- One of two hooks by which a 26.5 kg pipe crawler hangs from a lowering yoke. Nobody can reach it below, so lowering and shifting the yoke must free it; a slack rope must not.
- The yoke's pin is 10 mm thick and comes from above.
- Positions in mm: x aft of the front axle, y right of the crawler's middle plane, z above the floor.
- The hook lies on a flat backing plate of the same outline on the crawler's left side; the plate's outer face is at y -57. Threads behind it, as (x, z): M5 at (138, 58) and (174, 58); M3 at (124, 68), (121.5, 59), (156, 59) and (194, 59).
- The crawler's side is flat from x 78 to 273, between the tyres. The hook may stand out 20 mm from the plate; pipe walls scrape along it.
- Load: 260 N upward, the whole weight on one hook when the crawler hangs crooked.
- Wet and gritty; 150 a year.

A catch would jam with grit, so the path itself does the locking. The pin drops into a mouth about 28 mm wide, passes forward under a finger through a throat of some 12 mm, and rises into a seat of 5.3 mm radius. The slot's roof slopes up toward that seat, so the pin finds it under load. To get out, the pin must sink 19 mm and then shift some 7 mm aft, past the finger's tip. A slack rope lets it sink within 0.06 s; the finger's front face steers it forward, and on a level crawler the tightening rope draws it back into the seat.

Under the finger the slot's floor falls forward at 20°. On a level floor the slack pin would slide aft and come free as soon as the crawler was caught nose up. The slope holds the sunk pin up to 20° nose up; on anything steeper it can still slide out, so there the rope must stay taut. A yoke that is shifted on purpose has to lift its pin only 2.4 mm up the slope.

The backing plate's designer is asked to cut the plate alike, with the corners (158.5, 66.5), left sharp, and (136.5, 58.5), with a radius of 13 mm: a level edge there would carry the pin's end.

The hook is milled from 7 mm thick 303 stainless, which needs no coating that pipe walls could scrape off. The beam over the seat is 10.8 mm deep at its root, 12.8 mm from the pin: 260 × 12.8 / (7 × 10.8² / 6) = 24 MPa. That leaves ample reserve for jerks.

The M5 holes are countersunk and the M3 holes counterbored 4 mm, so no head catches on a pipe joint. The outer edges have a 0.6 mm chamfer.

The part in CadQuery (millimetres):

```python
"""Claw left."""

import cadquery as cq

CLEAR = {2: 2.4, 2.5: 2.9, 3: 3.4, 4: 4.5, 5: 5.5, 8: 9}  # ISO 273, medium
SINK = 2.24  # ISO 10642 head, in thread diameters
CLAW_Y, EDGE_BREAK = (57, 64), 0.6
CLAW_BOLTS = [(138, 58), (174, 58)]
CLAW_SCREWS = [(124, 68), (121.5, 59), (156, 59), (194, 59)]


def outline(points):
    """A sketch from corners (a, b) or (a, b, radius)."""
    corners = [p[:2] for p in points]
    sketch = cq.Sketch().polygon(corners + corners[:1])
    for p in points:
        if len(p) > 2 and p[2]:
            sketch.reset().vertices(cq.selectors.NearestToPointSelector((*p[:2], 0))).fillet(p[2])
    return sketch.reset()


CLAW_EDGE = [(166.5, 104.5, 5), (116, 104.5, 12), (116, 49, 6), (202, 49, 5), (202, 104.5, 1.5), (195, 104.5, 1.5), (194, 66.5, 34), (158.5, 66.5), (136.5, 58.5, 13), (136.5, 92, 7), (162.5, 101.5, 5.3), (155, 79.5, 1),
             (157, 78.5, 1), (166.5, 89, 8)]  # from (158.5, 66.5) the floor falls forward at 20 degrees, which keeps a slack pin from sliding out


def make_claw_left():
    """The lowering yoke's 10 mm pin goes down the mouth, through a 12 mm throat and up into the one seat, 19 mm above its way out."""
    return (
        cq.Workplane("XZ", origin=(0, -CLAW_Y[1], 0))
        .placeSketch(outline(CLAW_EDGE))
        .extrude(CLAW_Y[0] - CLAW_Y[1])
        .faces("<Y")
        .edges()
        .chamfer(EDGE_BREAK)
        .pushPoints(CLAW_BOLTS)
        .cskHole(CLEAR[5], SINK * 5, 90)
        .pushPoints(CLAW_SCREWS)
        .cboreHole(CLEAR[3], 6.5, 4)
    )


result = make_claw_left()
```
